Power and signals reach a welding positioner through three heavy plug connectors at its foot. They need something to stand on.

- Support: the flat top of a horizontal steel tube, 100 mm wide, in the positioner's welded frame.
- Connectors: bulkhead housings with a flange of 43 by 113 mm, long side upright. Each needs a 35 by 86 mm opening and four M4 screws at 32 by 103 mm.
- The housings reach 18 mm through the opening. Cables leave toward the positioner's middle.
- The screws reach 4.2 mm past the flange, too little for a plate and nuts behind it.
- Plugs need a finger's width between housings.
- Someone may pull each cable straight out with 200 N.
- One per positioner, 60 a year.

An upright plate, welded by its lower edge to the tube, holds all three connectors in one row. It is laser-cut from 5 mm S235, 200 wide and 134 high, with its upper corners rounded to 10 mm.

The openings are 60 mm apart, which leaves 17 mm between the flanges for fingers. Above and below the flanges 10.5 mm remain, enough for the weld at the bottom.

Five millimetres is thick enough to tap. The M4 screws hold in the plate itself over 4.2 mm, six threads, so no nuts are needed.

The plate is weakest level with the lower ends of the openings, where only 95 mm of width is left. Three pulls of 200 N at the connectors' middle, 43 mm higher, make 26 N m there and bend the plate at 65 MPa.

The part in FreeCAD (millimetres):

```python
"""Positioner panel, drawn lying down: y is the height above the floor, with the tube's top at 105, and z points to the positioner's middle.

The connectors' flanges bear on the face at z = -5.
"""

import FreeCAD as App
import Part
from FreeCAD import Vector


def both(size):
    return -size, size


def upright_edges(solid):
    """The edges along z of a block as thick as the panel."""
    return [e for e in solid.Edges if abs(e.CenterOfMass.z + PANEL_T / 2) < 1e-6]


PANEL_T = 5
CONNECTOR_SCREWS = tuple((u, v) for u in both(16) for v in both(51.5))  # size 16B bulkhead housing, 103 x 32
LEG = 100
FOOT_PAD_T = 5
LEG_TOP = FOOT_PAD_T + LEG
INLET_X = (-60, 0, 60)
INLET_Z = 172


def connector_cuts(us, v):
    cuts = []
    for u in us:
        opening = Part.makeBox(35, 86, PANEL_T, Vector(u - 17.5, v - 43, -PANEL_T))
        cuts.append(opening.makeFillet(3, upright_edges(opening)))
        for x, y in CONNECTOR_SCREWS:
            cuts.append(Part.makeCylinder(4 / 2, PANEL_T, Vector(u + x, v + y, -PANEL_T)))
    return cuts


def make_positioner_panel():
    panel = Part.makeBox(200, 2 * (INLET_Z - LEG_TOP), PANEL_T, Vector(-100, LEG_TOP, -PANEL_T))
    panel = panel.makeFillet(10, [e for e in upright_edges(panel) if e.CenterOfMass.y > INLET_Z])
    return panel.cut(connector_cuts(INLET_X, INLET_Z))


result = make_positioner_panel()
Part.show(result)
```
